The moving end of an energy chain needs a seat behind a gantry's mast. Measure from the mast's back face, its centre line and the plane on which the chain's end bracket sits.

- Mast: 80 mm wide, with three holes for M5 screws from the front, at the centre and 30 mm to each side, 5 mm below the seat plane.
- Chain bracket: 73 mm wide, from 8 to 81 mm behind the mast. Its four M5 screws come from above, at 9 mm left and 8 mm right, 22.5 and 66.5 mm behind the mast.
- A switch box ends 15 mm below the seat plane.
- When the carriage hits its stop, the chain pulls sideways with up to 60 N.

The yearly need is 150.

Nothing here needs a shaped part. A piece of 80 x 10 mm flat bar in 6061-T6, sawn to 85 mm and drilled, is as wide as the mast and reaches 4 mm past the chain bracket.

Three M5 threads go 9 mm into the front edge, in the middle of the thickness. At 10 mm they have 2.5 mm of metal above and below, and the shelf ends 5 mm over the switch box. An angle with a leg down the mast would run into that box.

The sideways pull acts 44.5 mm behind the mast: 60 N x 44.5 mm = 2.7 N m, or 45 N on each of the outer screws, 60 mm apart. The bracket's four M5 threads go right through, so no nuts are needed underneath.

CAD program (build123d, mm):

```python
"""Chain shelf."""

from build123d import *

Y = Vector(0, 1, 0)
Z = Vector(0, 0, 1)
CUT = Mode.SUBTRACT
HANGING = (Align.CENTER, Align.CENTER, Align.MAX)
G18 = 9.728  # pipe thread G1/8, ISO 228
THREAD = {3: (0.5, 2.5, 3.4, 6), 4: (0.7, 3.3, 4.5, 7.5), 5: (0.8, 4.2, 5.5, 9.5), 6: (1, 5, 6.6, 11), 8: (1.25, 6.8, 9, 15), G18: (0.907, 8.8), 10: (1, 9), 12: (1, 11), 16: (1, 15)}
BORE_Y = -33
SLIDE_TOP = -40
PLATE_T = 14
PLATE_BACK = BORE_Y + SLIDE_TOP
NECK_W = 80
ADAPTER_BACK = PLATE_BACK - PLATE_T
MAST_T = 10
SHELF_SCREW_X, SHELF_SCREW_Z = (-30, 0, 30), 530
SHELF_L, SHELF_T = 85, 10
CHAIN_Y = -32.5
CHAIN_R = 100
MOVING_PIVOT = -47
BRACKET_SCREWS = [(x, y) for x in (38, 55) for y in (-22, 22)]
LEDGE_H = 11
TROUGH_Z = 324
SHELF_Z = TROUGH_Z + LEDGE_H + 2 * CHAIN_R


def on(point, normal=Z):
    return Plane(Vector(point), z_dir=normal).location


def block(xs, ys, zs, mode=Mode.ADD):
    with Locations((min(xs), min(ys), min(zs))):
        Box(abs(xs[1] - xs[0]), abs(ys[1] - ys[0]), abs(zs[1] - zs[0]), align=Align.MIN, mode=mode)


def hole(points, normal, d, depth):
    with Locations(*[on(p, normal) for p in points]):
        Cylinder(d / 2, depth, align=HANGING, mode=CUT)


def tapped(points, normal, size, depth):
    """A blind thread, drilled three pitches deeper."""
    pitch, core = THREAD[size][:2]
    hole(points, normal, size, depth)
    hole(points, normal, core, depth + 3 * pitch)


MAST_BACK = ADAPTER_BACK + MAST_T

with BuildPart() as part:
    block((-NECK_W / 2, NECK_W / 2), (0, SHELF_L), (-SHELF_T, 0))
    tapped([(x, 0, SHELF_SCREW_Z - SHELF_Z) for x in SHELF_SCREW_X], -Y, 5, 9)
    hole([(MOVING_PIVOT + x, CHAIN_Y - MAST_BACK + y, 0) for x, y in BRACKET_SCREWS], Z, 5, SHELF_T)

result = part.part
```
